Each of three wrist joints on a robot arm has a cap at the end of its barrel, and the joint between the two must keep out dust and the damp of a wiping cloth. The barrel is 78 mm outside and 70 mm inside, and its rim is cut at a slope of 18° to the square; the cap stands on stops of its own, which hold it 1.2 mm off the rim all round. Nothing moves once the cap is on, but it comes off for repairs, and 180 seals are needed a year.

A slanted cut through a round barrel is an ellipse, so a round ring would overhang in one direction and fall short in the other. The seal's outside is therefore 78 mm across and 78 / cos 18° = 82 mm along the slope, flush with the barrel.

It is 1.5 mm thick. The cap's stops leave 1.2 mm, so the rubber is squeezed by a fifth: enough to close small unevenness, while the stops and not the seal set the cap's position. The inner edge stays 0.6 mm back from the barrel's bore, measured across, so that it doesn't bulge into the joint as it is squeezed.

NBR stands up to the grease in a gear joint and to being opened again. A flat ring from sheet needs only a simple cutting die.

CAD program (CadQuery, mm):

```python
"""Wrist gasket."""

from math import cos, radians
import cadquery as cq

r = 39
bore = 35
slope = 18
GASKET_T = 1.5

stretch = 1 / cos(radians(slope))
result = (
    cq.Workplane("XY")
    .ellipse(r * stretch, r)
    .ellipse((bore + 0.6) * stretch, bore + 0.6)
    .extrude(GASKET_T)
)
```
